- The threaded mouth of a spray drone's 22 litre tank, joined to it for life without leaks.
- Datum: z = 0 on the tank's flat shoulder, on the filler's axis.
- Tank: HDPE, 3 mm wall, a 107 mm hole in a shoulder 124 mm across.
- Cap: inside thread of 6 mm pitch, right-hand, 113.2 mm at its groove's floor and 109.2 mm at its crests; the groove's floor is 1.7 mm wide. Its soft seal presses on a rim at z = 43.
- Strainer: a basket 92 mm across, with six lugs, 2 mm thick, that reach a 101.2 mm circle, hung at z = 39.
- Tether: a loose rubber ring, 109 mm bore and 2 mm thick, that must stay on when the cap is off.
- Load: a cap tightened by hand to 3 N m.
- Pesticides, sun.
- 3,000 a year.

A lasting joint to HDPE means welding, and that needs the same plastic. The neck is injection moulded, for an accurate thread, and spin welded into the tank. Its spigot passes the 3 mm wall by 1 mm. The flange, 123 mm across and 3 mm thick, covers the shoulder and has four notches by which the welder drives it.

Next to the ledge the wall is 2.9 mm thick, between a 102 mm bore and a 107.8 mm outside; the bore's draft thins it to 2.5 mm at the flange. Three turns of a ridge, 112 mm across and 6 mm in pitch, leave 0.6 mm of play a side in the cap's thread, so that grit and hurry do no harm. Two slides form the ridge.

A ledge narrows the bore to 98 mm at z = 39. The strainer's lugs rest there, with their tops 2 mm below the rim, clear of the seal. Just above the flange a 112 mm bead keeps the rubber ring on; the ring stretches over it once.

CAD program (build123d, mm):

```python
"""Filler neck, drawn as welded into the tank. For the mould set welded = False, which adds the stock that melts."""

from math import radians, tan
from build123d import *

THREAD_PITCH = 7
THREAD_ANGLE = 60
TANK_WALL = 3
FILLER_D = 124
FILLER_TOP = 130
NECK_Z, NECK_SPIGOT = 127, 107  # the neck is a moulding of its own, spin welded into the tank
WELD_SHEAR, WELD_LEAD = 0.4, 1  # as moulded, each spigot is so much too large on each side, behind a pilot that enters the hole; it melts its way in
WELD_BEAD, FLASH_TRAP = (1.4, 0.7), (0.8, 0.6)  # a bead under the flange melts down into a second seam, between two traps
DRIVE_NOTCH = (6, 2.5)  # the welder drives the flanges by four notches
NECK_D, NECK_PITCH, NECK_TOP, NECK_BORE = 112, 6, 170, 102  # a coarse moulded thread, two turns deep in the cap
NECK_DEPTH = 2
NECK_CREST = 1.7
NECK_THREAD_L = 21
NECK_PLAIN, BEAD_Z = NECK_D - 2 * NECK_DEPTH - 0.2, 133  # a bead keeps the tether's ring on the neck
STRAINER_Z, STRAINER_SEAT = NECK_TOP - 4, 98  # a ledge in the neck carries the strainer clear of the seal


def slope(angle):
    return tan(radians(angle))


def turned(points, plane=Plane.XZ):
    """The half section of a round piece."""
    with BuildSketch(plane) as section:
        Polygon(*points, align=None)
    return section.sketch


def helical_groove(floor_r, mouth_r, floor_w, start, turns, pitch=THREAD_PITCH):
    """The turns of a right-hand thread's groove, or of its ridge, about z; its middle passes +x at z = start."""
    mouth_w = floor_w + 2 * abs(mouth_r - floor_r) * slope(THREAD_ANGLE / 2)
    section = turned([(floor_r, -floor_w / 2), (mouth_r, -mouth_w / 2), (mouth_r, mouth_w / 2), (floor_r, floor_w / 2)]).face()
    one_turn = Solid.sweep(section, Edge.make_helix(pitch, pitch, floor_r), is_frenet=True)
    return [Pos(0, 0, start + k * pitch) * one_turn for k in range(turns)]


def weld_face(hole, welded):
    """Spigot and flange face of a fitting that is spin welded into the wall under z = 0, from its tip outward: as moulded, or as welded, with its flash."""
    r, tip, (bead, high), (trap, deep) = hole / 2, -TANK_WALL - WELD_LEAD, WELD_BEAD, FLASH_TRAP
    if welded:
        return [(r - 0.4, tip), (r + 0.15, tip + 0.3), (r + 0.25, -TANK_WALL), (r, -TANK_WALL), (r, 0)]
    spigot = r + WELD_SHEAR
    groove = lambda start: [(start, 0), (start + 0.1, deep), (start + trap - 0.1, deep), (start + trap, 0)]
    return [(r - 0.4, tip), (r - 0.15, -TANK_WALL), (spigot, 0.6 - TANK_WALL), *groove(spigot), (spigot + trap + bead / 2, -high), *groove(spigot + trap + bead)]


def drive_notches(d, start, height):
    """In the rim of a flange of diameter d."""
    wide, deep = DRIVE_NOTCH
    with BuildSketch(Plane.XY.offset(start)) as notches:
        with PolarLocations(d / 2, 4, 45):
            RectangleRounded(2 * deep, wide, 1)
    extrude(notches.sketch, amount=height, mode=Mode.SUBTRACT)


welded = True

r, plain, bore, flange, top = NECK_D / 2, NECK_PLAIN / 2, NECK_BORE / 2, FILLER_TOP - NECK_Z, NECK_TOP - NECK_Z
ledge, seat, bead, start = STRAINER_Z - NECK_Z, STRAINER_SEAT / 2, BEAD_Z - NECK_Z, top - NECK_THREAD_L
outside = [*weld_face(NECK_SPIGOT, welded), (FILLER_D / 2 - 0.5, 0), (FILLER_D / 2 - 0.5, flange), (plain, flange), (plain, bead - 0.7), (r, bead - 0.5), (r, bead + 0.5), (plain, bead + 2.5),
           (plain, top - 0.6), (plain - 0.3, top)]
inside = [(bore + 0.1, top), (bore, ledge), (seat, ledge), (seat + 0.1, ledge - 1.5), (bore, ledge - 2), (bore + 0.45, -TANK_WALL - WELD_LEAD)]
with BuildPart() as neck:
    revolve(turned(outside + inside), Axis.Z)
    add(helical_groove(r, plain - 0.3, NECK_CREST, start, 3, NECK_PITCH))
    drive_notches(FILLER_D - 1, 0, flange)

result = neck.part
```
